- Front end of a long hollow shaft that drives a reducer in a robot's wrist.
- Datum: the front end of the shaft's plain tube, 48 mm outside with a 4 mm wall.
- The reducer's input bore is 45 H7 and 60 mm long. It starts 20 mm ahead of the datum and slides on from the front. Its keyway can be cut to order.
- A second shaft is later pushed through from the front, with a 37 mm bearing on it.
- Torque: 35 N m at peak, reversing.
- Sheltered inside the arm.
- Make 100 a year.

The bore of the reducer and the bearing that must pass inside leave only a thin wall, and that decides the rest. I turn the nose from 16MnCr5 and grind its journal.

The bore is 37.5 mm, half a millimetre over the bearing. The journal is 44.98 mm, so the wall is 3.7 mm. The usual 14 × 9 mm key for this diameter sinks 5.5 mm and would break through. A 5 × 5 × 18 mm key sinks 2.5 mm and leaves 1.2 mm. Its straight flank is 13 × 2.5 mm, and at 35 N m it bears 1,560 N, or 48 MPa.

The journal is 46 mm long, of which 40 mm lies in the reducer. Behind it a 53 mm collar holds a socket 12 mm deep, where the tube is laser welded.

CAD program (FreeCAD, mm):

```python
"""Outer shaft nose. Z runs forward along the shaft, and the datum, the front end of the tube, lies at Z = 965."""

import FreeCAD as App
import Part
from FreeCAD import Vector

FOREARM_L = 1100
KEYS = {15: (5, 5, 3), 20: (6, 6, 3.5), 24: (8, 7, 4), 30: (5, 5, 3), 32: (10, 8, 5), 45: (5, 5, 2.5)}
KEY_L = 18
SLIDE = 0.02  # play of a gear, or of a bearing's ring, that slides onto its shaft (g6)
SNUG = 0.012
WRIST_PILOT = 4
ARM_REAR = -260
FORK_ROOT = -315
A4_FACE = FORK_ROOT + WRIST_PILOT
WRIST_AT = FOREARM_L - ARM_REAR
STEADY_AT = 488
STEADY_W = 4
TUBES = {"A4": (48, 4, 455), "A5": (26, 2, 500)}
SOCKET_DEEP = 12
SOCKET_PLAY = 0.2
SLEEVE_L = 64
STOCK, BORE, JOURNAL = 53, 37, 45
SHOULDER = WRIST_AT + A4_FACE - 70
END = WRIST_AT + A4_FACE - 24
KEY_AT = WRIST_AT + A4_FACE - 42


def turned(profile):
    """Revolves corners (radius, height) about the Z axis."""
    points = [Vector(r, 0, z) for r, z in profile]
    face = Part.Face(Part.makePolygon(points + points[:1]))
    return face.revolve(Vector(0, 0, 0), Vector(0, 0, 1), 360)


def stepped(start, steps, edge=0.5):
    """The outside of a shaft from `start` through steps (diameter, up to), each outer edge chamfered."""
    sizes, corners = [0, *(d for d, _ in steps), 0], []
    for k, (d, end) in enumerate(steps):
        corners += [(d / 2 - edge, start), (d / 2, start + edge)] if d > sizes[k] + 2 * edge else [(d / 2, start)]
        corners += [(d / 2, end - edge), (d / 2 - edge, end)] if d > sizes[k + 2] + 2 * edge else [(d / 2, end)]
        start = end
    return corners


def key_seat(d, z, length):
    """A closed keyway on the +X side of a shaft along Z."""
    width, height, depth = KEYS[d]
    x, r = d / 2 - depth, (width - SNUG) / 2
    low, high = z - length / 2 + r, z + length / 2 - r
    a, b = Vector(x, -r, low), Vector(x, r, low)
    c, d = Vector(x, r, high), Vector(x, -r, high)
    slot = Part.Wire([
        Part.Arc(a, Vector(x, 0, low - r), b).toShape(),
        Part.LineSegment(b, c).toShape(),
        Part.Arc(c, Vector(x, 0, high + r), d).toShape(),
        Part.LineSegment(d, a).toShape(),
    ])
    return Part.Face(slot).extrude(Vector(10, 0, 0))


SHAFT_LEAD = 0.5
STEADY_MID, PASSAGE = STEADY_AT + STEADY_W / 2, 0.5  # the 37 mm bearing passes the nose on its way in with so much room


def tube_ends(axis, side):
    """Where the rear (-1) or the front tube (1) ends in the sleeve at mid shaft, and at its other end, which for the front tube is in the nose."""
    near = STEADY_MID + side * (SLEEVE_L / 2 - SOCKET_DEEP)
    return near, near + side * TUBES[axis][2]


def socket(axis, floor, side):
    """The corners of a tube's socket from its floor to its rim."""
    r, rim = (TUBES[axis][0] + SOCKET_PLAY) / 2, floor + side * SOCKET_DEEP
    return [(r, floor), (r, rim - side * 0.3), (r + 0.3, rim)]


def mouth(d, z, side):
    """A bore's lead-in, from inside."""
    return [(d / 2, z - side * SHAFT_LEAD), (d / 2 + SHAFT_LEAD, z)]


floor = tube_ends("A4", 1)[1]
bore = BORE + PASSAGE
outside = stepped(floor - SOCKET_DEEP, [(STOCK, SHOULDER), (JOURNAL - SLIDE, END)], 0.3)
inside = [*socket("A4", floor, -1)[::-1], (bore / 2, floor), *mouth(bore, END, 1)]

result = turned(outside + inside[::-1]).cut(key_seat(JOURNAL, KEY_AT, KEY_L))
Part.show(result)
```
